- Ties a walker's support post to the two legs of a tubular arch, which pass on either side of it.
- Datum: centre of the arch plane at brace level.
- Arch legs: 22 mm tubes with axes 117 mm to each side, leaning inward 14.8 degrees toward the top. Each has two M5 through bolts, 23 mm apart along the leg.
- Saddles on the legs give a flat seat 19 mm ahead of the tube axes.
- Post: steel box tube, front face 40 mm wide with 4 mm corner radii. It leans 17.2 degrees to the arch plane, and its face meets the brace about 22 mm below the datum.
- Worst load: 70 N·m about the fore-and-aft axis, when the user leans on one side only.
- Indoor use; two needed a year.

The load is a twist in the brace's own plane, so a flat strip on edge suits it. I take 5 mm S355, 40 mm high, laser-cut, with one tab bent forward by 17.2 degrees to lie flat on the post.

The tab is 40 mm wide, as wide as the post. Its edges therefore end over the post's rounded corners, which form ready grooves for the two welds. At its root the stress is 70,000 / (5 × 40² / 6) = 53 MPa.

A half-round relief of 4 mm radius on each side of the root frees the bend and avoids a sharp notch. The strip is still 36 mm high there.

The ends are cut at 14.8 degrees to follow the legs. Two 5.5 mm holes at each end take the M5 bolts, which share about 70 / 0.234 = 300 N per leg.

The part in CadQuery (millimetres):

```python
"""Brace. Ties the arch to the post; its tab is welded to the post's front face, with flare-bevel seams in the post's rounded corners.

The origin lies in the arch plane, midway between the arch's knees (the bends at the feet of its legs) and 710 below the brief's datum; x points to the rear, z up the arch plane.
"""

from math import cos, radians, sin, tan
import cadquery as cq

WHEEL_R = 110
FRAME_Y = 305  # middle of each side plate
SIDE_TILT = 2.4  # the side rails rise toward the front
LEAN = 8  # post, base and arm carrier lean back together
BASE_X, BASE_Z = -451, 195  # foot of the post
SIDES = (-1, 1)  # left, right
ARCH_D = 22
ARCH_KNEE = -256
ARCH_UP = 75
ARCH_LEAN, ARCH_SPREAD = 9.2, 14.8
POST_DEEP = 50
POST_WIDE = 40
BRACE_T, BRACE_H, BRACE_HALF = 5, 40, 127
BRACE_UP = 710  # its middle, measured up the plane of the arch from the knees
BRACE_PITCH, BRACE_TAB_W, BRACE_TAB_L = 23, POST_WIDE, 30
BRACE_RELIEF_R = 4  # a half-round relief on each side of the tab rounds its root and frees its bend
SADDLE_T = 8
CLEAR = {3: 3.4, 4: 4.5, 5: 5.5, 6: 6.6, 8: 9}


def at(place, x=0, y=0, z=0):
    """The point x, y, z of a place, in the frame that holds it."""
    return (place * cq.Location((x, y, z))).toTuple()[0]


BASE = cq.Location((BASE_X, 0, BASE_Z), (0, LEAN, 0))
SIDE = cq.Location((0, 0, WHEEL_R), (0, SIDE_TILT, 0))
ARCH = cq.Location(at(SIDE, ARCH_KNEE, 0, ARCH_UP), (0, -ARCH_LEAN, 0))
BRACE_X = -ARCH_D / 2 - SADDLE_T


def leg(side, along):
    """The y and z of a point on an arch leg's axis, a distance along the leg from the brace's middle."""
    spread = radians(ARCH_SPREAD)
    return (side * (FRAME_Y - BRACE_UP * tan(spread) - along * sin(spread)), BRACE_UP + along * cos(spread))


BRACE_BOLTS = [leg(side, k * BRACE_PITCH / 2) for side in SIDES for k in SIDES]

middle, turn = BRACE_X - BRACE_T / 2, radians(LEAN + ARCH_LEAN)
face = at(ARCH.inverse * BASE, -(POST_DEEP + BRACE_T) / 2)
knee = face[2] + (middle - face[0]) / tan(turn)
end = (middle - BRACE_TAB_L * sin(turn), knee - BRACE_TAB_L * cos(turn))
slant = BRACE_H / 2 * tan(radians(ARCH_SPREAD))

strip = (
    cq.Workplane("YZ", origin=(BRACE_X - BRACE_T, 0, 0))
    .polyline([
        (-BRACE_HALF - slant, BRACE_UP - BRACE_H / 2),
        (BRACE_HALF + slant, BRACE_UP - BRACE_H / 2),
        (BRACE_HALF - slant, BRACE_UP + BRACE_H / 2),
        (-BRACE_HALF + slant, BRACE_UP + BRACE_H / 2),
    ])
    .close()
    .extrude(BRACE_T)
    .edges("|X")
    .fillet(3)
    .pushPoints([(side * (BRACE_TAB_W / 2 + BRACE_RELIEF_R), BRACE_UP - BRACE_H / 2) for side in SIDES])
    .circle(BRACE_RELIEF_R)
    .cutBlind(BRACE_T)
)

# the tab is bent to an inner radius of one thickness
half = BRACE_T / 2
inner = (middle - half, knee + half * tan(turn / 2))
outer = (middle + half, knee - half * tan(turn / 2))
tab = (
    cq.Workplane("XZ")
    .polyline([
        (middle - half, BRACE_UP),
        inner,
        (end[0] - half * cos(turn), end[1] + half * sin(turn)),
        (end[0] + half * cos(turn), end[1] - half * sin(turn)),
        outer,
        (middle + half, BRACE_UP),
    ])
    .close()
    .extrude(BRACE_TAB_W / 2, both=True)
    .edges(cq.selectors.NearestToPointSelector((inner[0], 0, inner[1])))
    .fillet(BRACE_T)
    .edges(cq.selectors.NearestToPointSelector((outer[0], 0, outer[1])))
    .fillet(2 * BRACE_T)
)

result = (
    strip.union(tab)
    .copyWorkplane(cq.Workplane("YZ", origin=(BRACE_X, 0, 0)))
    .pushPoints(BRACE_BOLTS)
    .hole(CLEAR[5])
)
```
